Under each corner of a spraying drone's frame, a landing leg must be fixed so that it can be replaced. The leg is a round tube, 25 mm across, that leans 31° from vertical. Its axis meets the frame's flat underside at the datum, and x points the way it leans. The frame has M5 threads at x = -27, y = 0 and at x = 22, y = ±25. In a 3 g landing the ground pushes up with 519 N about 190 mm out from the datum, which makes 99 N m at most. Mud and spray reach it. We buy four for each of 600 aircraft a year.

The brief asks for a tilted tube on a flat face, with 99 N m between them. Seen from the side, the flange and the leaning neck form one profile, so I extrude it in 6061-T6, saw slices and mill only the neck's width and the flange's outline. The bore is drilled with the slice held tilted.

The bore is 25.1 mm and takes 36 mm of tube, with about 4 mm of wall at the sides. One M5 cross bolt, 23 mm down the leg, holds it, so undoing one bolt frees the leg from the socket.

The flange is 6 mm thick. A landing presses its front edge up and pulls on the single screw 60 mm behind. The ground pushes 190 - 33 = 157 mm out from that edge, so the pull is 519 x 157 / 60 = 1.36 kN. With 11 mm from screw to neck, that bends the flange with about 67 MPa. The flange is narrow round that screw and widens to 64 mm for the other two.

CAD program (FreeCAD, mm):

```python
"""Leg socket."""

import math
import FreeCAD as App
import Part
from FreeCAD import Vector

CLEAR = {3: 3.4, 4: 4.5, 5: 5.5, 8: 8.5}  # clearance holes for M3, M4, M5 and M8 screws
LEG_D = 25
LEG_SPLAY = 16
LEG_RAKE = 27
LEG_SHORT, LEG_SOCKET_L, LEG_SOCKET_W, LEG_FLANGE, LEG_BOLT, LEG_BORE = 14, 50, 33, 6, 23, LEG_D + 0.1
LEG_SCREWS, LEG_FLANGE_PLAN = [(-27, 0), (22, 25), (22, -25)], [(-34, 9, 5), (-20, 17, 5), (13, 32, 5), (33, 32, 5)]


def sin(angle):
    return math.sin(math.radians(angle))


def cos(angle):
    return math.cos(math.radians(angle))


def tan(angle):
    return math.tan(math.radians(angle))


def outline(points):
    """A face through corners (x, y) or (x, y, radius)."""
    spots = [Vector(p[0], p[1], 0) for p in points]
    bends, edges = [], []
    for i, point in enumerate(points):
        tip = spots[i]
        come = (tip - spots[i - 1]).normalize()
        go = (spots[(i + 1) % len(spots)] - tip).normalize()
        turn = come.getAngle(go)
        radius = point[2] if len(point) > 2 else 0
        reach = radius * math.tan(turn / 2)
        middle = tip + (go - come).normalize() * (radius / math.cos(turn / 2) - radius)
        bends.append((tip - come * reach, middle, tip + go * reach))
    for i, (start, middle, end) in enumerate(bends):
        if (start - bends[i - 1][2]).Length > 1e-6:
            edges.append(Part.LineSegment(bends[i - 1][2], start).toShape())
        if (end - start).Length > 1e-6:
            edges.append(Part.Arc(start, middle, end).toShape())
    return Part.Face(Part.Wire(edges))


def hole(point, way, d, depth):
    """A cylinder that goes in from a point on a face; way points out of the face."""
    return Part.makeCylinder(d / 2, depth, point, way * -1)


AHEAD = Vector(0, 1, 0)
UP = Vector(0, 0, 1)
LEG_LEAN = math.degrees(math.acos(cos(LEG_RAKE) * cos(LEG_SPLAY)))
LEG_WAY = Vector(sin(LEG_LEAN), 0, -cos(LEG_LEAN))
LEG_MOUTH = LEG_WAY * LEG_SOCKET_L
LEG_BOLT_AT = LEG_WAY * LEG_BOLT


def leg_socket_side():
    half, mouth = LEG_SOCKET_W / 2, LEG_MOUTH
    root = {side: (side * half / cos(LEG_LEAN) + LEG_FLANGE * tan(LEG_LEAN), -LEG_FLANGE, 4.5) for side in (1, -1)}
    tip = {side: (mouth.x + side * half * cos(LEG_LEAN), mouth.z + side * half * sin(LEG_LEAN), 2) for side in (1, -1)}
    back, front = LEG_FLANGE_PLAN[1][0], LEG_FLANGE_PLAN[-1][0]
    return outline([(back, 0), (back, -LEG_FLANGE), root[-1], tip[-1], tip[1], root[1], (front, -LEG_FLANGE), (front, 0)])


def make_leg_socket():
    """x points the way that the leg leans; z = 0 is the face under the frame."""
    half = LEG_SOCKET_W / 2
    side = leg_socket_side()
    side.Placement = App.Placement(Vector(0, -half, 0), App.Rotation(Vector(1, 0, 0), 90))
    socket = side.extrude(Vector(0, LEG_SOCKET_W, 0))
    plan = outline([*LEG_FLANGE_PLAN, *[(x, -y, r) for x, y, r in reversed(LEG_FLANGE_PLAN)]])
    flange = plan.extrude(Vector(0, 0, -LEG_FLANGE))
    socket = socket.fuse(flange).removeSplitter()
    holes = [hole(LEG_MOUTH, LEG_WAY, LEG_BORE, LEG_SOCKET_L - LEG_SHORT)]
    holes += [hole(Vector(x, y, 0), UP, CLEAR[5], LEG_FLANGE) for x, y in LEG_SCREWS]
    holes.append(hole(LEG_BOLT_AT + AHEAD * half, AHEAD, CLEAR[5], LEG_SOCKET_W))
    for tool in holes:
        socket = socket.cut(tool)
    return socket.removeSplitter()


result = make_leg_socket()
Part.show(result)
```
